This arm carries one motor of a folding 500 g drone and swings by hand about an upright pivot; 50,000 a year, outdoors. The datum is the pivot axis at the root's underside, x outward, y forward; it folds toward -y.

The pivot is a 4 mm shoulder screw with an 11 mm head, 10.25 mm above a fixed cam at z -0.2. A 7 mm spring pushes the root up with 62 N and presses down a sliding cam, 11 mm across, that the arm must keep from turning against 0.25 N m. The motor, 23.8 mm across, stands at (113.5, 5, 8) on three M2 screws on a 12 mm circle, at 28°, 148° and 268°. The last two also hold a leg with a 1.2 mm floor. The motor lifts up to 3.2 N. Six thin wires run from motor and leg to the root and leave on the folding side. A cover below takes 1.7 mm tapping screws at x 42 and 88, y -1.85.

Full lift puts 3.2 x 0.1135 = 0.36 N m on the root, and a limp arm would let the motor shake. I choose injection-moulded PA6-GF30, stiffer than unfilled plastics and hard-wearing on the greased steel pivot.

The arm is a channel with 1.2 mm walls, open below: one core forms it, and the wires are laid in rather than threaded. It is 12.6 mm wide at the neck and grows to about 16 mm on the folding side, which makes room for wires beside the screw bosses. The root is 10 mm high, which leaves 0.25 mm of play between screw head and fixed cam for the spring to take up. Its bore is 4.14 mm.

Two opposite ribs, 1.8 mm thick, key the sliding cam. A round-edged window in the root lets the wires out without chafing. At the far end a 28 mm pod holds a cup 5 mm deep, with about 0.6 mm round the motor. Two of its screw bosses end 1.2 mm higher, to take the leg's floor.

The cover's screw boss at x 42 runs up into the sloping roof all round and ends within its wall. Ended flat at z 10.2, it would leave a wedge up to 0.4 mm high over its outer side, where the roof rises to nearly 10.6, and that wedge would lock the core.

The part in CadQuery (millimetres):

```python
"""Front right arm."""

import math
import cadquery as cq

THIN = 1.2
DRAFT, SIDE_DRAFT, BOSS_DRAFT = 1.0, 0.6, 2.0  # degrees: as a rule; ribs and pilot holes; screw bosses
SMALL_BOSS = 3.8
SHELL_BOSS = 4.4
HARD_PILOT = 1.48
M2_CLEAR = 2.3
LENGTH, OFFSET = 113.5, -5
TOP, BOTTOM, RIM = 12.8, 0, 13
STEP, SKEW, RAMP = 35, -55, 7
WIDE = 10
SCREWS = (42, 88)
ROOT_R, ROOT_H, NECK_HALF = 7, 10, 6.3
POD_R, CUP_R, CUP_DEPTH, POD_SEAT = 14, 12.6, 5, 10.5
COVER_START = 9
COVER_SINK = 1.6
LEG_TURN = -28
PIVOT_D = 4
PIVOT_PLAY = 0.14
CAM_R = 5.5
KEY_T = 1.8
KEY_X = 3.65
ROOT_WINDOW, ROOT_WINDOW_Z = (2.7, 150), 7.6  # from this x of the neck's wall round to this angle, short of the heel
MOTOR_PCD = 12


def tan(degrees):
    return math.tan(math.radians(degrees))


def oblong(x0, x1, y0, y1):
    return [(x0, y0), (x1, y0), (x1, y1), (x0, y1)]


def polar(radius, degrees, x=0.0, y=0.0):
    return x + radius * math.cos(math.radians(degrees)), y + radius * math.sin(math.radians(degrees))


def outline(corners, z=0.0, inset=0.0):
    """The outline at height z, moved inward by inset, with its corners rounded."""
    points, ends, edges = [cq.Vector(c[0], c[1], z) for c in corners], [], []
    for i, corner in enumerate(corners):
        a = (points[i] - points[i - 1]).normalized()
        b = (points[(i + 1) % len(points)] - points[i]).normalized()
        left_a, left_b = cq.Vector(-a.y, a.x, 0), cq.Vector(-b.y, b.x, 0)
        turn = math.atan2(a.cross(b).z, a.dot(b))
        tip, hand = points[i] + (left_a + left_b) * (inset / (1 + a.dot(b))), math.copysign(1, turn)
        if len(corner) < 3:
            ends.append((tip,))
            continue
        radius = max(corner[2] - hand * inset, 0.3)
        run = radius * math.tan(abs(turn) / 2)
        centre = tip - a * run + left_a * (hand * radius)
        ends.append((tip - a * run, centre + (tip - centre).normalized() * radius, tip + b * run))
    for here, there in zip(ends, ends[1:] + ends[:1]):
        if len(here) == 3:
            edges.append(cq.Edge.makeThreePointArc(*here))
        edges.append(cq.Edge.makeLine(here[-1], there[0]))
    return cq.Wire.assembleEdges(edges)


def drafted(corners, z0, z1, inset=0.0, draft=DRAFT):
    """An extrusion from z0 that narrows toward z1."""
    levels = sorted([(z0, inset), (z1, inset + abs(z1 - z0) * tan(draft))])
    return cq.Workplane(obj=cq.Solid.makeLoft([outline(corners, *level) for level in levels], True))


def rod(x, y, z0, z1, d, draft):
    """A round of diameter d at z0 that narrows toward z1; with a negative draft it widens."""
    length = abs(z1 - z0)
    way = cq.Vector(0, 0, math.copysign(1, z1 - z0))
    return cq.Workplane(obj=cq.Solid.makeCone(d / 2, d / 2 - length * tan(draft), length, cq.Vector(x, y, z0), way))


def below(line, floor=-60.0):
    """All below a line of (x, z)."""
    profile = [*line, (line[-1][0], floor), (line[0][0], floor)]
    return cq.Workplane("XZ").polyline(profile).close().extrude(150, both=True)


def arm_plan():
    end = LENGTH - 4
    return [
        (0, -NECK_HALF),
        (end, -NECK_HALF),
        (end, 6),
        (end - 9, WIDE),
        (44, WIDE),
        (30, NECK_HALF),
        (0, NECK_HALF),
    ]


def motor_holes():
    return [polar(MOTOR_PCD / 2, LEG_TURN + a, LENGTH, OFFSET) for a in (0, 120, 240)]


def pivot_bore(top):
    """With its lead-in."""
    r = (PIVOT_D + PIVOT_PLAY) / 2
    return (
        cq.Workplane("XZ")
        .polyline([(0, top - 2), (r, top - 2), (r, top - 0.3), (r + 0.3, top), (0, top)])
        .close()
        .revolve(360, (0, 0, 0), (0, 1, 0))
    )


def arm_form(inset=0.0):
    """The arm's skin with its root and pod, or the room that lies so far inside it."""
    foot, drop, end = BOTTOM - inset, 1.05 * inset, LENGTH
    slope = below([(-150, ROOT_H - inset), (0, ROOT_H - inset), (RAMP, TOP - drop), (150, TOP - drop)])
    slope = slope.rotate((0, 0, 0), (0, 0, 1), SKEW).translate((STEP, 0, 0))
    form = (
        drafted(arm_plan(), foot, 20, inset)
        .intersect(slope)
        .intersect(below([(-20, 19), (end - 37, 19), (end - 13, RIM - 0.6 - drop), (end + 20, RIM - 0.6 - drop)]))
    )
    if inset:
        form = form.cut(rod(end, OFFSET, RIM - CUP_DEPTH - 1.1 * inset, 20, 2 * (CUP_R + inset), -DRAFT))
    else:
        for edge, way in ((-NECK_HALF, 1), (WIDE, -1)):  # broken upper edges
            form = form.cut(
                cq.Workplane("YZ")
                .polyline([(edge - way, TOP - 1.5), (edge + 1.8 * way, TOP + 1), (edge - way, TOP + 1)])
                .close()
                .extrude(end)
            )
    pod_top = RIM - (CUP_DEPTH + 1.1 * inset if inset else 0)
    return (
        form
        .union(rod(0, 0, foot, ROOT_H - inset, 2 * (ROOT_R - inset), DRAFT))
        .union(rod(end, OFFSET, foot, pod_top, 2 * (POD_R - inset), DRAFT))
    )


def arm_windows():
    """The wires' ways out of the root and out of the pod's cup."""
    (x, turn), inner, outer = ROOT_WINDOW, NECK_HALF - THIN - 0.2, NECK_HALF + 0.1
    neck_end = [
        (x + 1.5, 3),
        (x + 1.5, inner),
        (x, inner, 0.65),
        (x, outer, 0.65),
        (x + 1.5, outer),
        (x + 1.5, 9),
    ]
    heel_end = [
        polar(9.5, turn - 25),
        polar(9, turn + 15),
        polar(ROOT_R + 0.15, turn + 15),
        (*polar(ROOT_R + 0.15, turn), 0.6),
        (*polar(CAM_R + 0.1, turn), 0.6),
        polar(CAM_R + 0.1, turn + 15),
        polar(4, turn + 15),
    ]
    root = drafted(neck_end + heel_end, -1, ROOT_WINDOW_Z, 0, 3)  # both edges are round
    cup = (
        drafted(oblong(-15.5, -6, -2.2, 2.2), BOTTOM - 1, RIM - 2.1, 0, 3)
        .rotate((0, 0, 0), (0, 0, 1), LEG_TURN)
        .translate((LENGTH, OFFSET, 0))
    )
    return [root, cup]


def build_arm():
    floor, middle = RIM - CUP_DEPTH, (WIDE - NECK_HALF) / 2
    skin = arm_form()
    body = skin.cut(arm_form(THIN)).cut(rod(LENGTH, OFFSET, floor, RIM + 1, 2 * CUP_R - 0.2, -DRAFT))
    for window in arm_windows():
        body = body.cut(window)

    keys = [
        oblong(KEY_X, COVER_START - 1, -KEY_T / 2, KEY_T / 2),
        oblong(0.5 - ROOT_R, -KEY_X, -KEY_T / 2, KEY_T / 2),
        oblong(COVER_START - 2.4, COVER_START - 1, 0.6 - NECK_HALF, 0),
    ]
    for key in keys:  # two ribs that key the cam, and a tie to the wall
        body = body.union(drafted(key, ROOT_H - 0.5, 0, 0, SIDE_DRAFT))
    body = body.cut(pivot_bore(ROOT_H))
    body = body.cut(cq.Workplane("XY", origin=(LENGTH, OFFSET, floor - 3)).circle(2).extrude(4))

    for k, (x, y) in enumerate(motor_holes()):  # two of these screws also hold the leg
        reach = POD_SEAT - THIN * (k > 0)
        body = body.union(rod(x, y, RIM - reach, floor - 0.5, SHELL_BOSS, -BOSS_DRAFT))
        body = body.cut(rod(x, y, floor, RIM - reach, M2_CLEAR - 0.1, -DRAFT))

    for x in SCREWS:
        seat, roof = BOTTOM + COVER_SINK + THIN, TOP - THIN - 2 * (x < 44)
        boss = rod(x, middle, seat, roof + THIN, SMALL_BOSS - 0.3, -BOSS_DRAFT)
        body = body.union(boss.intersect(skin.translate((0, 0, -THIN / 2))))  # ends within the roof, also where that slopes
        body = body.cut(rod(x, middle, seat, roof - 0.1, HARD_PILOT + 0.04, SIDE_DRAFT))
    return body


part = build_arm()

result = part.mirror("XZ")
```
